- Keeps dirt and oil out of a motor's signal socket from the factory until the cable is plugged in.
- Socket: a round barrel 15.6 mm in diameter, standing 8.7 mm above its flange, with a 0.5 mm chamfer at its rim.
- It must stay on through transport, and come off by hand without a tool, also with gloves.
- Room: the nearest wall, the raised part of the motor's end cover, stands 15.5 mm from the barrel's axis, toward the motor's mounting flange, and rises 3.6 mm above the barrel's rim. A lower wall stands about 18 mm from the axis, on a side at right angles to that.
- Workshop air with traces of oil and coolant. No pressure, no motion.
- 40,000 a year, and it is often thrown away after use, so it should be cheap.

Holding by its own stretch saves any clip or thread, so this is a single piece of rubber. NBR stands oil, and a simple pressed mould that parts at the top of the tab makes it.

The bore is 15.3 mm on a 15.6 mm barrel. That stretches the rubber by 2 %, enough to hold a part this light and easy to pull off. It covers 5.6 mm of the barrel, so its rim stays 3.1 mm above the socket's flange.

The side wall is 1.65 mm and the top 1.4 mm. A pull tab 1.4 mm thick grows from the side near the top, with a 1.8 mm hole in it. It reaches 13 mm from the axis, inside the nearest wall whichever way the cap is turned.

The model, in FreeCAD:

```python
"""Dust cap."""

import FreeCAD as App
import Part
from FreeCAD import Vector
from math import cos, radians, sin

SIGNAL_D = 15.6
DUST_D, DUST_H, DUST_WALL = 18.6, 7, 1.4
DUST_TAB_R = 10.6


def polar(r, angle):
    return r * cos(radians(angle)), r * sin(radians(angle))


DUST_TAB_AT = DUST_H - 0.8  # top of the pull tab

cap = Part.makeCylinder(DUST_D / 2, DUST_H)
cap = cap.makeFillet(0.7, [e for e in cap.Edges if e.CenterOfMass.z > DUST_H - 0.01])

z = DUST_TAB_AT - DUST_WALL
points = [
    polar(DUST_D / 2 - 0.6, -50),
    (DUST_TAB_R + 1.6, -1.7),
    (DUST_TAB_R + 1.6, 1.7),
    polar(DUST_D / 2 - 0.6, 50),
]
outline = Part.makePolygon([Vector(x, y, z) for x, y in points + points[:1]])
tab = Part.Face(outline).extrude(Vector(0, 0, DUST_WALL))
tab = tab.fuse(Part.makeCylinder(2.4, DUST_WALL, Vector(DUST_TAB_R, 0, z)))
tab = tab.cut(Part.makeCylinder(0.9, DUST_WALL + 2, Vector(DUST_TAB_R, 0, z - 1)))

cap = cap.fuse(tab).removeSplitter()
cap = cap.cut(Part.makeCylinder(SIGNAL_D / 2 - 0.15, DUST_H - DUST_WALL))

result = cap.removeSplitter()
Part.show(result)
```
